A pallet robot's centre deck is a long cantilever on two upright walls. This part joins the two walls at their front end.

Datum: x from the robot's front, y from its centre line, z from the floor.
- It fits between the walls' inner faces, at y = -100 and y = 104, and stands on a base plate whose top is z = 50. Walls and plate are mild steel.
- On the walls' outer faces, members 50 wide and 100 high carry on toward the side decks, at x = 20 to 70 and z = 50 to 150. The load path should run straight through.
- If the pallet bears on one wall only, up to 1.25 kN m must cross to the other wall as torsion about y.
- A cable trough passes above, with its underside at z = 154.
- Indoor use. 200 a year.

Torsion decides the section. A closed box, 50 x 100 mm with 6 mm walls, carries 1.25 kN m at 1.25 × 10⁶ / (2 × 4,136 × 6) = 25 MPa. An open channel of the same size and thickness would see about 550 MPa, far beyond mild steel.

The outside matches the members beyond the walls, so the load passes straight through each wall, and the top at z = 150 stays 4 mm under the trough.

S235 box section is a stock size and welds well. The part is therefore one piece sawn square to 204 mm, the distance between the walls. It has no holes that would open the box.

The model, in CadQuery:

```python
"""Front beam. Box section between the centre deck's walls."""

import cadquery as cq

SLOT_IN = 112
WALL_T = 8
RACK_WALL_T = 12
BEAM_W = 50
BEAM_H = 100
BEAM_WALL = 6
FRONT_BEAM_L = 2 * SLOT_IN - RACK_WALL_T - WALL_T


def box_section(wall, length):
    """A length of the front beam along y, about its middle."""
    outer = cq.Workplane("XY").box(BEAM_W, length, BEAM_H).edges("|Y").fillet(1.5 * wall)
    inner = cq.Workplane("XY").box(BEAM_W - 2 * wall, length, BEAM_H - 2 * wall).edges("|Y").fillet(0.5 * wall)
    return outer.cut(inner)


beam = box_section(BEAM_WALL, FRONT_BEAM_L)

result = beam
```
